The front cover of a stepper motor carries its front bearing and bolts it to a tapped machine plate with M5 socket screws put in from behind, through a NEMA 23 face: 38.1 mm boss, 1.6 mm high, and four 5.1 mm holes on a 47.14 mm square. Measured back from the mounting face, a 26 × 8 mm bearing starts at 2.5 mm (only its outer ring may be touched, and it must slide), the stator with its honed 35 mm bore at 10.5 mm and the rotor at 12.5 mm; coil ends and their insulator fill an octagon from 18.4 to 26 mm off the axis and reach forward to 5.1 mm, and four M3 screws, heads 5.6 × 2.4 mm, sit 2.8 mm deep at 15.7 and 25 mm from the centre lines. The bearing brings up to 290 N sideways and 65 N forward, the rotor's air gap is only 0.07 mm, and 50,000 light covers are needed a year.

The bearing must sit true to the stator's bore, because the air gap is 0.07 mm. So a 34.99 mm spigot, 1.2 mm high, enters the bore, and one chucking turns it together with the stator face, the 26.01 mm bearing seat and the 12 mm shaft hole. The boss is then finished true to that seat.

At 50,000 a year I die-cast A380 and machine little more than what locates. The casting parts behind the 5 mm ears, with 1.5 degrees of draft outside, 3 inside and 0.4 mm of stock on turned faces.

Behind the ears the corners are scalloped, with flanks 4.57 mm from the hole centres, so M5 heads of 4.25 mm radius pass. A ring-shaped room over a 4 mm floor clears the insulator by 1.1 mm in front, but by only 0.2 mm at the drafted outer wall and at the hub. A 21 mm recess, 0.5 mm deep, keeps the shoulder off the bearing's inner ring. The screw pockets open to the sides and sink the heads 0.4 mm below the face.

CAD program (build123d, mm):

```python
"""Front cap."""

import math
from build123d import *

SIDE = 56.4
FRONT_L = 10.5
EAR_T = 5
CORNER_R = 3
SCALLOP_AT = 19  # centre line to the flank of a scallop
SCALLOP_R = 4.5  # the head of an M5 socket screw passes along the scallop
MOUNT_PITCH = 47.14  # NEMA 23
MOUNT_D = 5.1  # NEMA 23, passes M5
BOSS_D = 38.1  # NEMA 23 centring boss
BOSS_H = 1.6
SHAFT_HOLE_D = 12
EDGE = 0.3  # lead-in chamfer
TIE_AT = (15.7, 25)
TIE_CLEAR_D = 3.4
POCKET_W = 7
POCKET_DEPTH = 2.8
SHEET = 0.5
STATOR_SHEETS = 109  # at the nominal thickness: the die gauges the strip and stacks to height
STACK_L = STATOR_SHEETS * SHEET
POLES = 8
POLE_ANGLE = 360 / POLES
CORE_SHEETS = 23
CORE_L = CORE_SHEETS * SHEET
MAGNET_T = 2
MID_WASHER_T = 0.5
ROTOR_STACK_L = 2 * CORE_L + MAGNET_T
ROTOR_L = 2 * ROTOR_STACK_L + MID_WASHER_T
ROTOR_AT = FRONT_L + (STACK_L - ROTOR_L) / 2
SPACER_L = 2
BEARING_D = 26
BEARING_W = 8
FRONT_BEARING_AT = ROTOR_AT - SPACER_L - BEARING_W
STOCK = 0.4  # on the faces that are turned
OUTER_DRAFT = 1.5
INNER_DRAFT = 3
CAST_R = 1
ROOM_AT = 26.4  # axis to the wall of the room for the coil ends
FRONT_FLOOR_T = 4
SPIGOT_D = 34.99  # h6: centres the cap in the stator's bore
SPIGOT_H = 1.2
BEARING_SEAT_D = 26.01  # H6: the outer rings slide
RING_RELIEF_D, RING_RELIEF_DEPTH = 21, 0.5  # the front shoulder bears on the outer ring only


def tan(angle):
    return math.tan(math.radians(angle))


def tie_places(hand=1):
    """The four tie screws, seen along the shaft; hand=-1 from the other end."""
    return [Vector(TIE_AT[0], hand * TIE_AT[1]).rotate(Axis.Z, 90 * n) for n in range(4)]


def body_outline():
    """The square with scalloped corners that stator and caps share."""
    with BuildSketch() as outline:
        Rectangle(SIDE, 2 * SCALLOP_AT)
        Rectangle(2 * SCALLOP_AT, SIDE)
        fillet(outline.vertices().sort_by_distance((0, 0))[:4], SCALLOP_R)
        fillet(outline.vertices().sort_by_distance((0, 0))[-8:], CORNER_R)
    return outline.sketch


def octagon(reach, radius):
    """An octagon with a flat behind each pole, reach from the axis."""
    with BuildSketch() as outline:
        RegularPolygon(reach, POLES, major_radius=False, rotation=POLE_ANGLE / 2)
        fillet(outline.vertices(), radius)
    return outline.sketch


def turned(points):
    """The solid that an outline of (radius, z) sweeps about the axis."""
    with BuildPart() as part:
        with BuildSketch(Plane.XZ):
            with BuildLine():
                Polyline(*points, close=True)
            make_face()
        revolve(axis=Axis.Z)
    return part.part


def cap_hub(seat, floor):
    """The bearing hub as cast, standing on the floor of the room."""
    top, rim = seat + SPIGOT_H + STOCK, SPIGOT_D / 2 + STOCK
    return turned([(0, floor), (rim + (top - floor) * tan(INNER_DRAFT), floor), (rim, top), (0, top)])


def cap_room(seat, floor):
    """The ring-shaped room for the coil ends."""
    with BuildPart() as room:
        with BuildSketch(Plane.XY.offset(seat + STOCK)):
            add(octagon(ROOM_AT, 2 * CAST_R))
        extrude(amount=floor - seat - STOCK, taper=INNER_DRAFT)
        add(cap_hub(seat, floor), mode=Mode.SUBTRACT)
        fillet(room.faces().sort_by(Axis.Z)[0].edges(), CAST_R)
    return room.part


def cap_core(seat, shoulder):
    """The bearing pocket as cast."""
    top, rim = seat + SPIGOT_H + STOCK, BEARING_D / 2 - STOCK
    with BuildPart() as core:
        with BuildSketch(Plane.XY.offset(top)):
            Circle(rim)
        extrude(amount=shoulder + STOCK - top, taper=INNER_DRAFT)
        fillet(core.edges().sort_by(Axis.Z)[0], CAST_R)
    return core.part


def cap_seat_cuts(seat, shoulder):
    """What one chucking takes off: the face that meets the stator, the spigot, the bearing seat and the shaft hole."""
    top, spigot, bore, hole = seat + SPIGOT_H, SPIGOT_D / 2, BEARING_SEAT_D / 2, SHAFT_HOLE_D / 2
    return turned([(0, -2 * BOSS_H), (hole, -2 * BOSS_H), (hole, shoulder), (bore, shoulder), (bore, top - EDGE), (bore + EDGE, top),
                   (spigot - EDGE, top), (spigot, top - EDGE), (spigot, seat - EDGE), (spigot + 2, seat - EDGE), (spigot + 3, seat),
                   (SIDE, seat), (SIDE, top + 1), (0, top + 1)])


def head_pocket():
    """Sinks a tie screw's head below the flange's face; open to the side."""
    with BuildPart() as pocket:
        with BuildSketch(Plane.XY.offset(-STOCK)):
            with Locations((TIE_AT[0], TIE_AT[1] + POCKET_W / 2)):
                SlotCenterToCenter(POCKET_W, POCKET_W + 2 * STOCK * tan(INNER_DRAFT), rotation=90)
        extrude(amount=POCKET_DEPTH + STOCK, taper=INNER_DRAFT)
        fillet(pocket.faces().sort_by(Axis.Z)[-1].edges(), CAST_R / 2)
    return pocket.part


def front_cap_casting():
    """Parted behind the ears."""
    with BuildPart() as cap:
        with BuildSketch(Plane.XY.offset(EAR_T)):
            RectangleRounded(SIDE, SIDE, CORNER_R)
        extrude(amount=-EAR_T - STOCK, taper=OUTER_DRAFT)
        with BuildSketch(-Plane.XY.offset(EAR_T)):
            add(body_outline())
        extrude(amount=EAR_T - FRONT_L - STOCK, taper=OUTER_DRAFT)
        with BuildSketch(Plane.XY.offset(-STOCK)):
            Circle(BOSS_D / 2 + STOCK)
        extrude(amount=-BOSS_H, taper=INNER_DRAFT)
        with PolarLocations(0, 4):
            add(head_pocket(), mode=Mode.SUBTRACT)
        add(cap_hub(FRONT_L, FRONT_L))
        add(cap_room(FRONT_L, FRONT_FLOOR_T), mode=Mode.SUBTRACT)
        add(cap_core(FRONT_L, FRONT_BEARING_AT), mode=Mode.SUBTRACT)
    return cap.part


boss, hole = BOSS_D / 2, SHAFT_HOLE_D / 2
with BuildPart() as cap:
    add(front_cap_casting())
    add(cap_seat_cuts(FRONT_L, FRONT_BEARING_AT), mode=Mode.SUBTRACT)
    with Locations((0, 0, FRONT_BEARING_AT)):
        Cylinder(RING_RELIEF_D / 2, 2 * RING_RELIEF_DEPTH, mode=Mode.SUBTRACT)
    add(turned([(0, -2 * BOSS_H), (SIDE, -2 * BOSS_H), (SIDE, 0), (boss, 0), (boss, EDGE - BOSS_H), (boss - EDGE, -BOSS_H),
                (hole + EDGE, -BOSS_H), (hole, EDGE - BOSS_H), (0, EDGE - BOSS_H)]), mode=Mode.SUBTRACT)  # flange face and boss
    with BuildSketch():
        with GridLocations(MOUNT_PITCH, MOUNT_PITCH, 2, 2):
            Circle(MOUNT_D / 2)
        with Locations(*tie_places()):
            Circle(TIE_CLEAR_D / 2)
    extrude(amount=FRONT_L, mode=Mode.SUBTRACT)

result = cap.part
```
